This lid covers the dust bin of a round floor robot. The user lifts it with one finger, and it stays open by itself. Datum: the robot's centre at floor level, y rearward, z up, in mm.

- Hinge axis along x at y −55, z 73. Fixed eyes, 5 wide, at x ±101 hold 2 mm pins, 12 long.
- Ahead lies a fixed panel with its edge at y −60.3. Panel and lid form one disc, radius 145, top at z 78.
- Opening: 93°, ending against the panel's edge.
- Rests at (±112, 55), top at z 75.8.
- A magnet, 8 × 2, faces up at (0, 115), its seat ending at z 73.6; the lid carries its twin.
- The bin's top, z 71.6, must be held down at (±62, −28) against a foam gasket. The ears of the bin's handle reach z 75.5.
- Visible, glossy, wiped with a damp cloth.
- 100,000 a year.

A visible, glossy cover with hinge and catch details in one piece suits ABS, moulded in a polished cavity. The skin is 2.2 mm, which puts its underside at z 75.8: on the rests, and 0.3 mm over the ears of the bin's handle. A short skirt stiffens the edge.

The front edge is rounded at 5 mm about the hinge axis. Nothing ahead of the axis swings wider than that, so the lid clears the panel by 0.3 mm until it is open.

Each eye runs between two 1.3 mm cheeks with 0.2 mm on either side, and 2.2 mm holes turn on the pins. Slides form these holes. Cheeks of 3 mm would be 1.4 times as thick as the 2.2 mm skin above them and would leave sink marks in the gloss; 1.3 mm is 0.6 of the skin. The 12 mm pins pass right through both cheeks and stand out 2 mm at each end.

Two ribs reach down to z 71.6 and hold the bin on its gasket. The magnet sits in an 8.1 mm pocket. At the rear a lip 25 mm wide rises 1.2 mm, and the skirt is cut away beneath it for a fingertip.

CAD program (FreeCAD, mm):

```python
"""Lid."""

import math
import FreeCAD as App
import Part
from FreeCAD import Vector

BODY_R, HEIGHT = 160, 78
RIB_DRAFT = 0.6
DISC_R, DISC_T, SKIRT_Z = 145, 2.2, 74.3
UNDER_Z = HEIGHT - DISC_T
SEAM_Y = -60.3
HINGE_Y, HINGE_R, HINGE_X, EYE_W = -55, 5, 101, 5  # the lid's front edge is rounded about its hinge
HINGE_Z = HEIGHT - HINGE_R
LIP_W, LIP_L, LIP_RISE = 25, 23, 1.2  # finger lip
CATCH_Y, CATCH_Z, MAGNET_D = 115, 73.6, 8  # magnet catch
BIN_PADS = [(62, -28)]
BIN_Z = (15, 70)
BIN_WALL = 1.6


def both(points):
    """The points and their mirror images across the centre line."""
    return [(s * x, y) for x, y in points for s in (1, -1)]


def lean(height, draft=RIB_DRAFT):
    return height * math.tan(math.radians(draft))


def outline(*corners):
    """A polygon; a third number rounds that corner."""
    points = [Vector(c[0], c[1], 0) for c in corners]
    bends = []
    for i, corner in enumerate(corners):
        p = points[i]
        if len(corner) == 3:
            r = corner[2]
            a = (points[i - 1] - p).normalize()
            b = (points[(i + 1) % len(points)] - p).normalize()
            half = a.getAngle(b) / 2
            reach = r / math.tan(half)
            middle = p + (a + b).normalize() * (r / math.sin(half) - r)
            bends.append((p + a * reach, middle, p + b * reach))
        else:
            bends.append((p, None, p))
    edges = []
    for i, (start, middle, end) in enumerate(bends):
        edges.append(Part.LineSegment(bends[i - 1][2], start).toShape())
        if middle is not None:
            edges.append(Part.Arc(start, middle, end).toShape())
    return Part.Face(Part.Wire(edges))


def section(y, *points):
    """A closed wire of (x, z) points across the lid at y."""
    corners = [Vector(x, y, z) for x, z in points]
    return Part.makePolygon(corners + corners[:1])


DISC = [(0, HEIGHT), (DISC_R - 0.05, HEIGHT, 1), (DISC_R, SKIRT_Z), (DISC_R - 1.6, SKIRT_Z), (DISC_R - 1.7, UNDER_Z), (0, UNDER_Z)]

hinge = App.Placement(Vector(0, HINGE_Y, HINGE_Z), App.Rotation(Vector(1, 1, 1), 120))  # x along y, y along z

lip = Part.makeLoft([
    section(DISC_R - LIP_L, (-8, HEIGHT - 0.01), (-7, HEIGHT), (7, HEIGHT), (8, HEIGHT - 0.01), (8, HEIGHT - 1), (-8, HEIGHT - 1)),
    section(DISC_R, (-LIP_W / 2, HEIGHT - 0.01), (-8.5, HEIGHT + LIP_RISE), (8.5, HEIGHT + LIP_RISE), (LIP_W / 2, HEIGHT - 0.01), (LIP_W / 2, HEIGHT - 1), (-LIP_W / 2, HEIGHT - 1)),
], True, True)
lip = lip.common(Part.makeCylinder(DISC_R - 0.3, 4 * HEIGHT, Vector(0, 0, -2 * HEIGHT)))

profile = outline(*DISC)
profile.rotate(Vector(0, 0, 0), Vector(1, 0, 0), 90)
profile.rotate(Vector(0, 0, 0), Vector(0, 0, 1), -30)
lid = profile.revolve(Vector(0, 0, 0), Vector(0, 0, 1), 240)
lid = lid.fuse(Part.makeBox(260, -SEAM_Y, DISC_T, Vector(-130, SEAM_Y, UNDER_Z))).removeSplitter()
lid = lid.fuse(lip)
lid = lid.cut(Part.makeBox(LIP_W - 4, 8, UNDER_Z - SKIRT_Z, Vector(-(LIP_W - 4) / 2, DISC_R - 4, SKIRT_Z)))  # room for a fingertip

cheek = outline((-2.8, 3.5), (-2.7, -2.7, 2.5), (2.7, -2.7, 2.5), (7, 3.5))
cheek.Placement = hinge
cheeks = []
for x in (HINGE_X, -HINGE_X):  # cheeks on both sides of each eye, thin enough to leave no sink marks in the top
    for way in (1, -1):
        side = cheek.translated(Vector(x + way * (EYE_W / 2 + 0.2), 0, 0))
        cheeks.append(side.extrude(Vector(way * 1.3, 0, 0)))
lid = lid.multiFuse(cheeks).removeSplitter()
pin_x = HINGE_X + 2 * EYE_W
lid = lid.cut(Part.makeCylinder(2.2 / 2, 2 * pin_x, Vector(-pin_x, HINGE_Y, HINGE_Z), Vector(1, 0, 0)))

# rounded front edge
front = Part.Wire([
    Part.makePolygon([Vector(0, HINGE_R, 0), Vector(0, 20, 0), Vector(-40, 20, 0), Vector(-40, -20, 0), Vector(0, -20, 0), Vector(0, -HINGE_R, 0)]),
    Part.Arc(Vector(0, -HINGE_R, 0), Vector(-HINGE_R, 0, 0), Vector(0, HINGE_R, 0)).toShape(),
])
front.Placement = hinge
front = Part.Face(front).translated(Vector(-BODY_R, 0, 0)).extrude(Vector(2 * BODY_R, 0, 0))
lid = lid.cut(front)

catch = Part.makeCylinder((MAGNET_D + 2.6) / 2, UNDER_Z - CATCH_Z, Vector(0, CATCH_Y, CATCH_Z))
catch = catch.cut(Part.makeCylinder((MAGNET_D + 0.1) / 2, 2 * (UNDER_Z - CATCH_Z), Vector(0, CATCH_Y, CATCH_Z - 1)))

# keep the bin down on its gasket
high = UNDER_Z - BIN_Z[1] - BIN_WALL
slope = lean(high)
pad = Part.makeWedge(-4, 0, -0.65, -0.65 + slope, -4 + slope, 4, high, 0.65, 0.65 - slope, 4 - slope)
pad.rotate(Vector(0, 0, 0), Vector(1, 0, 0), -90)
pads = [pad.translated(Vector(x, y, UNDER_Z)) for x, y in both(BIN_PADS)]
lid = lid.multiFuse([catch] + pads).removeSplitter()

result = lid
Part.show(result)
```
